This piece closes the drive end of a 50 N m servo motor, carries the rotor's front bearing and joins the motor to a robot joint. Datum: the mounting face, z = 0, with the motor toward +z.

- Machine side: a 140 H7 through bore, and four M12 threads on a 476 mm circle, the first at 15°. Gear grease may stand behind the bore; where it does, the bore's mouth is recessed, 149 mm across and 2.4 deep, for a 142 x 3 O-ring that seals against the motor's mounting face.
- Motor body: eight-sided, 436 mm across the flats at 0° and 90°, 479 across those at 45° and 499 across corners. Its end face is at z = 12, with a 198 H7 bore and four M6 threads on a 454 mm circle at 45°.
- Bearing 6208 (40 x 80 x 18) sits on the shaft from z = 2 to 20 and locates the rotor, which a spring at the rear bearing presses toward the machine with 200 N.
- The shaft is 40 mm across where it leaves the motor; a 40 x 62 x 8 lip seal is to run there.
- Peak torque is 110 N m, reversing.
- 1,800 a year.

Two centrings decide this part: rotor to stator, and motor to gearbox. I make it a 12 mm plate with a spigot on each face, 140 mm across and 14 high toward the machine, 198 across and 6 high toward the body. Both are 0.02 mm under their bores.

The plate is a 500 mm disc, which covers the body's corners. On the 476 mm circle at 15° the M12 heads stand beside the flats, about 3 mm clear, so a key reaches them from behind. The M6 heads are sunk 6.5 mm, which leaves the mounting face flat.

The bearing's seat is 16 mm deep and ends at z = 2. The seal sits in the pilot's end, with a 5 mm web between the two. Torque is no problem: 110 N m at 238 mm is 460 N over four screws.

It is sand cast in A356 with 1.5° of draft and milled from both sides, since only the seats and faces need accuracy.

The part in FreeCAD (millimetres):

```python
"""Main front shield."""

import math
import FreeCAD as App
import Part
from FreeCAD import Vector

DRAFT = 1.5
LEAD_IN = 0.8
CLOSE = 0.02
SNUG = 0.01
CLEARANCE = {3: 3.4, 4: 4.5, 5: 5.5, 6: 6.6, 8: 9, 10: 11, 12: 13.5, 16: 17.5, 20: 22}
COUNTERBORE = {5: 10, 6: 11, 8: 15, 10: 18, 12: 20, 16: 31, 20: 40}

# Bearing 6208 and the motor's seal
BEARING_OD = 80
BEARING_SEAT = BEARING_OD - 2 * SNUG  # the housing's bore, N7
SEAL_OD = 62
SEAL_WIDTH = 8

# Main motor
HALF = 218  # half the width over the flats
FLAT = 121  # half a flat
PILOT = 140
STATOR = 190
BOLT = 12
BOLT_CIRCLE = 476
BOLT_START = 15

MAIN_FLANGE = 500
FRONT_SHIELD = 12
PILOT_HIGH = 14
SHIELD_SPIGOT = 6
FRONT_BEARING_Z = 2
PORT_INSET = 13


def polar(radius, angle):
    return radius * math.cos(math.radians(angle)), radius * math.sin(math.radians(angle))


def circle_of(z, diameter, count, start=0):
    return [Vector(*polar(diameter / 2, start + 360 * k / count), z) for k in range(count)]


def turn(profile):
    """Revolves a profile of (diameter, z) about the z axis."""
    points = [Vector(d / 2, 0, z) for d, z in profile]
    face = Part.Face(Part.makePolygon(points + points[:1]))
    return face.revolve(Vector(0, 0, 0), Vector(0, 0, 1), 360)


top = FRONT_SHIELD + SHIELD_SPIGOT
pilot = PILOT - CLOSE
spigot = STATOR + 8 - CLOSE
seal_end = -PILOT_HIGH + SEAL_WIDTH + 1

shield = turn([
    # bearing seat
    (52, 0),
    (70, 0),
    (70, FRONT_BEARING_Z),
    (BEARING_SEAT, FRONT_BEARING_Z),
    (BEARING_SEAT, top - LEAD_IN),
    (BEARING_SEAT + 2 * LEAD_IN, top),
    # stator spigot
    (spigot - 2 * LEAD_IN, top),
    (spigot, top - LEAD_IN),
    (spigot, FRONT_SHIELD),
    # flange, narrower toward the top
    (MAIN_FLANGE - 2 * FRONT_SHIELD * math.tan(math.radians(DRAFT)), FRONT_SHIELD),
    (MAIN_FLANGE, 0),
    # pilot
    (pilot, 0),
    (pilot, -PILOT_HIGH + LEAD_IN),
    (pilot - 2 * LEAD_IN, -PILOT_HIGH),
    # seal seat
    (SEAL_OD + 2 * LEAD_IN, -PILOT_HIGH),
    (SEAL_OD, -PILOT_HIGH + LEAD_IN),
    (SEAL_OD, seal_end),
    (52, seal_end),
])

holes = []
# port screws, counterbored from below
port_circle = 2 * round((HALF + FLAT) / math.sqrt(2) - PORT_INSET)
for place in circle_of(-1, port_circle, 4, 45):
    drill = Part.makeCylinder(CLEARANCE[6] / 2, FRONT_SHIELD + 2, place)
    head = Part.makeCylinder(COUNTERBORE[6] / 2, 6.5 + 1, place)
    holes.append(drill.fuse(head))
# flange bolts
for place in circle_of(-1, BOLT_CIRCLE, 4, BOLT_START):
    holes.append(Part.makeCylinder(CLEARANCE[BOLT] / 2, FRONT_SHIELD + 2, place))

result = shield.cut(holes)
Part.show(result)
```
